A wing servo needs a cover that closes its gear train, carries the upper output bearing and holds the servo in the wing. In mm, z rises from the seam below; x is zero midway between motor and output axes.

- Bearing 4 × 7 × 2 at x 6.45, underside at z 4.7, loaded with up to 308 N; the 3.9 output spline starts at z 7.0.
- Two gear pins, 1.005 × 8, held here at x -2.25 and 1.95, reaching 1.9 and 1.8 below the seam. Thrust washers bear at z 2.3 and 4.7.
- Inside: 6.64 wheels on both pins up to z 2.05, a 6.92 output gear up to 4.55, and a 3.22 pinion on the second pin up to 4.57.
- The deck below enters with 7.06 round spigots at x ±6.45, 2.0 high.
- Four M1.4 screws with 2.0 heads at x ±10.65, y ±2.9.
- Wing screws: two of 1.7, 27 apart, along y; they react 0.58 N m about z and 116 N along x at z 9.
- Pocket depth 8.2; 5,000 yearly.

At 5,000 a year a die is hard to pay back, and the bearing and pins need machined seats anyway. The cover is milled from 6061-T6 bar and anodised.

It is 8.0 thick with a 7.1 cavity, which leaves 0.45 of wall. The cavity steps up from z 2.3 to 4.7 round the output gear and its pinion. The bearing goes in from the seam against a lip 0.3 thick, with an undercut for the reamer. Over the motor a 6.4 hollow takes out weight.

The pin holes run to z 6.4, deeper than the pins reach, so that the pins can be pressed to a height and not to a floor.

The screw heads sit on a rectangular flange 1.7 high; the tower above has round ends, which clear the heads by 0.1.

The lugs lie in the middle plane, 1.0 thick and 4.4 wide, with 2.0 holes. The torque puts 0.58 / 0.027 = 21 N on each. Bending over 3.05 mm gives about 90 MPa, and the pull along x some 40 more, well under yield.

The model, in CadQuery:

```python
"""Gear cover."""

import cadquery as cq

LENGTH, THICK, CORNER_R = 23.5, 8.0, 1.0
COVER_TOP, FLANGE_TOP = 7.0, 1.7
EDGE_BREAK = 0.2
LUG_SPAN, LUG_PITCH, LUG_WIDTH, LUG_THICK, LUG_R, LUG_HOLE = 30.0, 27.0, 4.4, 1.0, 1.5, 2.0
LUG_FLANGE_R, LUG_TOWER_R = 0.6, 1.1
SCREW_X, SCREW_Y, SCREW_HOLE = 10.65, 2.9, 1.5
MODULE = 0.3
PINION_TEETH = 7
WHEEL_TEETH = 21
STAGE_CENTRES, FINAL_CENTRES = MODULE * (PINION_TEETH + WHEEL_TEETH) / 2, 4.5
OUTPUT_X = (2 * STAGE_CENTRES + FINAL_CENTRES) / 2
MOTOR_X = -OUTPUT_X
PIN_A_X, PIN_B_X = MOTOR_X + STAGE_CENTRES, OUTPUT_X - FINAL_CENTRES
WHEEL_FACE, FINAL_WHEEL_FACE, OUTPUT_FACE = 0.5, 1.35, 2.35
WHEEL_GAP = 0.15
WASHER_THICK = 0.1
GEAR_1_Z = -1.25
GEAR_4_Z = GEAR_1_Z + 3 * (WHEEL_FACE + WHEEL_GAP)
OUTPUT_Z = GEAR_4_Z + FINAL_WHEEL_FACE + WHEEL_GAP
GEAR_CEILING, FINAL_CEILING = OUTPUT_Z + WASHER_THICK, OUTPUT_Z + OUTPUT_FACE + WHEEL_GAP
SMALL_CHAMFER = 0.1
PIN_D = 1.0
PIN_HOLE_TOP = 6.4
UPPER_BEARING, UPPER_BEARING_Z = (4.0, 7.0, 2.0), FINAL_CEILING
UPPER_SEAT_END = UPPER_BEARING_Z + UPPER_BEARING[2]
SEAT_PRESS = 0.01
SPLINE_HOLE = 5.2
UNDERCUT_D, UNDERCUT = 7.05, 0.5
UPPER_SEAT_D = UPPER_BEARING[1] - SEAT_PRESS
CAVITY_WIDTH = 7.1
CAVITY_CHAMFER = 0.15
FINAL_ROOM_D = 3.6
HOLLOW_D, HOLLOW_TOP = 6.4, 6.3  # lightens the cover above the motor
SCREW_PLACES = [(i * SCREW_X, j * SCREW_Y) for i in (-1, 1) for j in (-1, 1)]
PIN_PLACES = [(PIN_A_X, 0), (PIN_B_X, 0)]
PIN_CEILINGS = [(PIN_A_X, GEAR_CEILING), (PIN_B_X, FINAL_CEILING)]


def lugged(body, height, root_r):
    """The flange, or the tower above it, with the two lugs and the fillets at their roots."""
    roots = cq.selectors.BoxSelector(
        (-LUG_PITCH / 2, -LUG_THICK, -1), (LUG_PITCH / 2, LUG_THICK, height + 1)
    )
    return (
        body.moveTo(0, 0)
        .rect(LUG_SPAN, LUG_THICK)
        .extrude(height)
        .edges("|Z")
        .edges(roots)
        .fillet(root_r)
    )


# Flange and lugs
flange = cq.Workplane("XY").rect(LENGTH, THICK).extrude(FLANGE_TOP).edges("|Z").fillet(CORNER_R)
tower = cq.Workplane("XY").slot2D(2 * OUTPUT_X + THICK, THICK).extrude(LUG_WIDTH)
cover = (
    lugged(flange, FLANGE_TOP, LUG_FLANGE_R)
    .union(lugged(tower, LUG_WIDTH, LUG_TOWER_R))
    .edges("|Y and (<X or >X)")
    .fillet(LUG_R)
)
lug_holes = (
    cq.Workplane("XZ")
    .pushPoints([(-LUG_PITCH / 2, LUG_WIDTH / 2), (LUG_PITCH / 2, LUG_WIDTH / 2)])
    .circle(LUG_HOLE / 2)
    .extrude(THICK, both=True)
)
cover = cover.cut(lug_holes)

# Tower, round about the motor's and the output's axis
cover = (
    cover.moveTo(0, 0)
    .slot2D(2 * OUTPUT_X + THICK, THICK)
    .extrude(COVER_TOP)
    .faces(">Z")
    .edges()
    .chamfer(EDGE_BREAK)
)

# Rooms for the wheels, the output gear and the final pinion
cavity_rim = cq.selectors.BoxSelector(
    (-LENGTH / 2 + 0.5, -THICK / 2 + 0.1, -1), (LENGTH / 2 - 0.5, THICK / 2 - 0.1, 1), boundingbox=True
)
cover = (
    cover.moveTo(0, 0)
    .slot2D(2 * OUTPUT_X + CAVITY_WIDTH, CAVITY_WIDTH)
    .cutBlind(GEAR_CEILING)
    .faces("<Z")
    .edges(cavity_rim)
    .chamfer(CAVITY_CHAMFER)
)
cover = (
    cover.moveTo(OUTPUT_X, 0)
    .circle(CAVITY_WIDTH / 2)
    .cutBlind(FINAL_CEILING)
    .moveTo(PIN_B_X, 0)
    .circle(FINAL_ROOM_D / 2)
    .cutBlind(FINAL_CEILING)
    .moveTo(MOTOR_X, 0)
    .circle(HOLLOW_D / 2)
    .cutBlind(HOLLOW_TOP)
)

# Seat of the upper bearing, with a lip on its outer ring and an undercut for the reamer
cover = (
    cover.moveTo(OUTPUT_X, 0)
    .circle(UPPER_SEAT_D / 2)
    .cutBlind(UPPER_SEAT_END)
    .moveTo(OUTPUT_X, 0)
    .circle(SPLINE_HOLE / 2)
    .cutBlind(COVER_TOP)
)
undercut = (
    cq.Workplane("XY", origin=(OUTPUT_X, 0, UPPER_SEAT_END))
    .circle(UNDERCUT_D / 2)
    .extrude(-UNDERCUT)
)
cover = cover.cut(undercut)

# Holes for the gear pins and the case screws
cover = cover.pushPoints(PIN_PLACES).circle(PIN_D / 2).cutBlind(PIN_HOLE_TOP)
for x, z in PIN_CEILINGS:
    cover = cover.cut(
        cq.Solid.makeCone(PIN_D / 2 + SMALL_CHAMFER, PIN_D / 2, SMALL_CHAMFER, cq.Vector(x, 0, z))
    )
cover = cover.pushPoints(SCREW_PLACES).circle(SCREW_HOLE / 2).cutBlind(FLANGE_TOP)

result = cover
```
